- Seals the bottom cover of an electronics box on a seed spreader against dust and splashes.
- Datum: the axis of the round neck beside the box; x across, y outward.
- Cover: 72 mm wide, centred on x, reaching to y = 88, with 5 mm outer corners. A 41.3 mm radius round the datum is cut out of it.
- The box's rim is 2 mm wide along the straight walls and reaches to 43 mm radius along the neck.
- Screws at x = ±31, y = 41 and 83. Round each, the cover has a pad 6 mm across and 1.4 mm high, which meets a 9 mm post in the box, level with the rim, and sets the gap.
- The cover is printed and slightly rough. It is opened for repairs and closed again.
- 50 a year.

The pads fix the gap at 1.4 mm. Foam 2 mm thick is then squeezed by 30 %, enough to fill a printed surface, and it springs back when the cover is opened. I use closed-cell EPDM, which does not soak up water.

The band is 4 mm wide along the straight walls, twice the rim, so it still seals if it is laid a little off. Along the neck it is 3.7 mm wide. It follows the cover's outline and widens round each screw, where a 6.2 mm hole clears the pad. The small pockets beside the two screws at y = 41 are left filled, as they are under 4 mm across and cutting them out would gain nothing. The shape is flat and needed only 50 times a year, so it is cut by laser without a die.

CAD program (build123d, mm):

```python
"""Cover gasket."""

from build123d import *

PRINT_PLAY = 0.3
NECK_R = 41
BOX_W = 72
BOX_END = 88
BOX_CORNER = 5
COVER_GASKET_W = 4
COVER_GASKET_T = 2
COVER_PAD_D = 6
COVER_SCREWS = [(s * (BOX_W / 2 - BOX_CORNER), y) for y in (BOX_END - BOX_CORNER, 41) for s in (-1, 1)]


def drive_box(inset=0, neck=0):
    """The box's plan; neck: the radius that is left out of it."""
    with BuildSketch() as box:
        RectangleRounded(BOX_W - 2 * inset, BOX_END - inset, max(BOX_CORNER - inset, 1), align=(Align.CENTER, Align.MIN))
        if neck:
            Circle(neck, mode=Mode.SUBTRACT)
    return box.sketch


with BuildSketch() as opening:
    add(drive_box(COVER_GASKET_W, NECK_R + COVER_GASKET_W))
    with Locations(*COVER_SCREWS):
        Circle(COVER_PAD_D / 2 + COVER_GASKET_W, mode=Mode.SUBTRACT)
with BuildPart() as gasket:
    with BuildSketch():
        add(drive_box(0, NECK_R + PRINT_PLAY))
        add(opening.faces().sort_by(SortBy.AREA)[-1], mode=Mode.SUBTRACT)
        with Locations(*COVER_SCREWS):
            Circle(COVER_PAD_D / 2 + 0.1, mode=Mode.SUBTRACT)
    extrude(amount=COVER_GASKET_T)

result = gasket.part
```
